Design the shield that closes the motor's fan end and holds its floating bearing. Distances are outward from the end of the shell, which is 168 mm outside and bored 163 mm.

- Bearing 6203 (40 x 12 mm): outer face at 1 mm. It must slide as the shaft warms, against a wave washer that fills the next 2 mm.
- Shaft: 16.5 mm, with a V-ring whose lip runs on the shield at 16 mm.
- Fan: 136 mm across, from 20.5 mm on.
- Cowl: 181 mm inside, held by three M4 screws at 7.5 mm, one on top. Air flows back between cowl and shell.
- Four M5 through bolts on 149.2 mm, at 45°.
- Grease: 1/4-28 nipple at 10 mm, 15° from the top toward the conduit box; relief opposite.

Some of the fan's air must enter the motor, but no 12 mm finger. Allow 150 N radially on the bearing. Damp plant rooms; 3,000 a year.

Grey iron, sand cast without cores, suits a plate with a hub, ribs and lugs. Spigot, bearing seat and shaft hole are cut in one chucking, so the shaft runs true to the shell.

The 40 mm seat is 15.5 mm long. It takes the washer's 2 mm and the 12 mm bearing, and has 1.5 mm to spare. The load is small: 150 N / (40 x 12 mm²) = 0.3 MPa.

The floor is only 5 mm thick, too thin for a 5 mm grease way. Four ribs, 11 mm wide, raise it to 12.5 mm between hub and rim, and two opposite ones carry the grease ways.

Four curved windows lie at radii 65 to 73 mm, across the fan's rim at 68 mm, where air leaves the blades. At 8 mm wide they stop the finger.

Three lugs, 16 mm wide, reach out to the cowl. Between them a gap of 6.5 mm stays open for the air that cools the shell.

CAD program (CadQuery, mm):

```python
"""Rear shield."""

import math
import cadquery as cq

SHELL_REAR_X = -352
DRAFT = 1.2
SLOPE = math.tan(math.radians(DRAFT))
UNF_D = 6.35
GREASE_TAP = (UNF_D, 7, 5.45, 10)
COWL_TAP = (4, 8, 3.3, 10)
BLEND = 2.5
TAIL_NECK_D = 16.5
SPIGOT_PLAY = 0.04
MOTOR_D = 168
SHELL_WALL = 2.5
FACE_CIRCLE = 149.2
FACE_SCREWS = 4
INTAKE_R = 69
INTAKE_WIDE = 8
INTAKE_ARC = 34
INTAKE_ANGLE = 75
INTAKES = 4
REAR_NIPPLE_X = -362
REAR_NIPPLE_ANGLE = 105
REAR_FACE_X, SHIELD_SPIGOT, SHIELD_INSIDE_R = -368, 5, 77.5
M5_CLEAR = 5.5
REAR_BEARING, REAR_BEARING_X = (17, 40, 12, 8), -353  # 6203
WAVE_GAP = 2
GREASE_WAY = 5
GREASE_RIB = 11
REAR_FLOOR = 5
REAR_RIB_HIGH = 7.5
REAR_RIB = (58, GREASE_RIB)
REAR_RIB_R = 51
REAR_RIBS = 4
LUG_WIDE = 16
BEARING_SHOULDER = 4
SHAFT_GAP = 0.35
MOTOR_R = MOTOR_D / 2
SHELL_BORE_R = MOTOR_R - SHELL_WALL
COWL_D = 184
COWL_SHEET = 1.5
COWL_SCREW_X = -359.5
COWL_SCREWS = 3


def polar(radius, angle):
    return radius * math.cos(math.radians(angle)), radius * math.sin(math.radians(angle))


def pattern(count, first):
    """Angles at even steps round the axis."""
    return [first + k * 360 / count for k in range(count)]


def radial(angle, radius, z):
    """A plane that faces outward from the axis; its X lies along the axis."""
    return cq.Plane(origin=(*polar(radius, angle), z), xDir=(0, 0, 1), normal=(*polar(1, angle), 0))


def revolved(corners):
    """A solid of revolution about Z, its section through corners (r, z) or (r, z, radius)."""
    points = [corner[:2] for corner in corners]
    section = cq.Sketch().polygon([*points, points[0]])
    for u, v, radius in [corner for corner in corners if len(corner) == 3]:
        section = section.reset().vertices(cq.selectors.NearestToPointSelector((u, v, 0))).fillet(radius)
    return cq.Workplane("XZ").placeSketch(section.reset()).revolve(360, (0, 0, 0), (0, 1, 0))


def drilled(d, depth):
    """A hole from z = 0 downward, ending in the point of a 118 degree drill."""
    return revolved([(0, 0), (d / 2, 0), (d / 2, -depth), (0, -depth - 0.3 * d)])


def tapped_hole(d, depth, drill, drill_depth):
    """The room of a tapped hole, from z = 0 downward, ending in the point of a 140 degree drill."""
    return revolved([(0, 0), (d / 2, 0), (d / 2, -depth), (drill / 2, -depth), (drill / 2, -drill_depth),
                     (0, -drill_depth - 0.182 * drill)])


FACE_ANGLES = pattern(FACE_SCREWS, 45)
COWL_ANGLES = pattern(COWL_SCREWS, 90)

SHIELD_BLEND = 2
REAR_RIB_ANGLES = pattern(REAR_RIBS, REAR_NIPPLE_ANGLE)
REAR_GREASE = [radial(REAR_NIPPLE_ANGLE + turn, MOTOR_R, REAR_NIPPLE_X - REAR_FACE_X) for turn in (0, 180)]


def bosses(plan, radius, angles, root, top):
    """Bosses or ribs round the axis, their plan a length and width, drafted from the height root to the height top."""
    return (
        cq.Workplane("XY", origin=(0, 0, root))
        .polarArray(radius, angles[0], 360, len(angles))
        .rect(*plan)
        .extrude(top - root, taper=DRAFT)
    )


def grease_room(seat, shoulder, floor, bore):
    """A hub's corners from the bearing's shoulder to the shaft's hole."""
    return [(seat, shoulder), (seat - BEARING_SHOULDER, shoulder), (seat - BEARING_SHOULDER - 0.5, floor, 2), (bore, floor)]


def grease_way_depth(bearing):
    return MOTOR_R - bearing[1] / 2 + 5


def grease_port(bearing):
    """The room of a nipple's thread and of the drilled way on to that bearing, from z = 0 downward."""
    return tapped_hole(*GREASE_TAP).union(drilled(GREASE_WAY, grease_way_depth(bearing)))


LUG_R, LUG_LENGTH = COWL_D / 2 - COWL_SHEET, SHELL_REAR_X - REAR_FACE_X
LUG_RIM = [(LUG_R - 1, 0), (LUG_R, 2), (LUG_R, LUG_LENGTH)]


def cowl_lugs(rim):
    """The lugs on the fan-end shield that carry the cowl, out to the profile rim."""
    return (
        cq.Workplane("XY")
        .polarArray(MOTOR_R - 3 + LUG_WIDE / 2, COWL_ANGLES[0], 360, COWL_SCREWS)
        .rect(LUG_WIDE, LUG_WIDE)
        .extrude(LUG_LENGTH + 1, taper=DRAFT)
        .intersect(revolved([(0, 0), *rim, (0, LUG_LENGTH)]))
    )


def air_intakes():
    """Windows behind the fan's rim, through which a part of its air enters the motor."""
    high, half = REAR_FLOOR + 1, INTAKE_WIDE / 2
    wide = half + high * math.tan(math.radians(2 * DRAFT))
    middle = (
        cq.Workplane("XZ")
        .polyline([(INTAKE_R - half, 0), (INTAKE_R + half, 0), (INTAKE_R + wide, high), (INTAKE_R - wide, high)])
        .close()
        .revolve(INTAKE_ARC, (0, 0, 0), (0, 1, 0))
    )
    round_end = (
        cq.Workplane("XZ", origin=(INTAKE_R, 0, 0))
        .polyline([(0, 0), (half, 0), (wide, high), (0, high)])
        .close()
        .revolve(180, (0, 0, 0), (0, 1, 0))
    )
    window = (
        middle
        .union(round_end.rotate((0, 0, 0), (0, 0, 1), INTAKE_ARC))
        .union(round_end.rotate((INTAKE_R, 0, 0), (INTAKE_R, 0, 1), 180))
    )
    windows = cq.Workplane("XY")
    for angle in pattern(INTAKES, INTAKE_ANGLE):
        windows = windows.add(window.rotate((0, 0, 0), (0, 0, 1), angle - INTAKE_ARC / 2))
    return windows


def is_lug_root(edge):
    """The upright edges between the lugs and the shield's rim."""
    c = edge.Center()
    return edge.geomType() != "LINE" and 1 < c.z < LUG_LENGTH - 1 and abs(math.hypot(c.x, c.y) - MOTOR_R) < 1


def is_rib_root(edge):
    """The edges where the ribs meet the floor, the hub and the rim, without the ribs' own top edges."""
    c = edge.Center()
    top = REAR_FLOOR + REAR_RIB_HIGH
    if not (REAR_FLOOR - 0.1 < c.z < top + 0.1 and REAR_BEARING[1] / 2 + 2 < math.hypot(c.x, c.y) < SHIELD_INSIDE_R):
        return False
    if edge.geomType() == "LINE" and c.z > top - 0.1:
        return False
    across = [c.y * polar(1, angle)[0] - c.x * polar(1, angle)[1] for angle in REAR_RIB_ANGLES]
    return min(abs(v) for v in across) < GREASE_RIB / 2 + 0.5


def rear_shield_body():
    """Fan-end shield before it is drilled; z = 0 is the face toward the fan."""
    joint, floor, seat, spigot = SHELL_REAR_X - REAR_FACE_X, REAR_FLOOR, REAR_BEARING[1] / 2, SHELL_BORE_R - SPIGOT_PLAY / 2
    end, shoulder, bore = joint + SHIELD_SPIGOT, REAR_BEARING_X - WAVE_GAP - REAR_FACE_X, TAIL_NECK_D / 2 + SHAFT_GAP
    hub_end = shoulder + WAVE_GAP + REAR_BEARING[2] + 1.5
    ribs = bosses(REAR_RIB, REAR_RIB_R, REAR_RIB_ANGLES, floor - 1, floor + REAR_RIB_HIGH)  # two carry the grease ways
    rim = [(bore, 0), (MOTOR_R, 0), (MOTOR_R - joint * SLOPE, joint), (spigot, joint), (spigot, end - 0.7), (spigot - 0.7, end),
           (SHIELD_INSIDE_R, end), (SHIELD_INSIDE_R - 0.5, floor, 3)]
    hub = [(seat + 7, floor, 3), (seat + 6, hub_end, 1.5), (seat + 0.5, hub_end), (seat, hub_end - 0.5), *grease_room(seat, shoulder, floor, bore)]
    body = revolved(rim + hub).rotate((0, 0, 0), (0, 0, 1), 60)
    body = body.union(cowl_lugs(LUG_RIM)).edges().filter(is_lug_root).fillet(BLEND)
    body = body.union(ribs).edges().filter(is_rib_root).fillet(SHIELD_BLEND)
    return body.cut(air_intakes())


shield = rear_shield_body()
shield = shield.cut(
    cq.Workplane("XY", origin=(0, 0, -1))
    .polarArray(FACE_CIRCLE / 2, FACE_ANGLES[0], 360, FACE_SCREWS)
    .circle(M5_CLEAR / 2)
    .extrude(40)
)
for angle in COWL_ANGLES:
    place = radial(angle, LUG_R, COWL_SCREW_X - REAR_FACE_X)
    shield = shield.cut(cq.Workplane(obj=tapped_hole(*COWL_TAP).val().moved(place.location)))
for place in REAR_GREASE:
    shield = shield.cut(cq.Workplane(obj=grease_port(REAR_BEARING).val().moved(place.location)))

result = shield
```
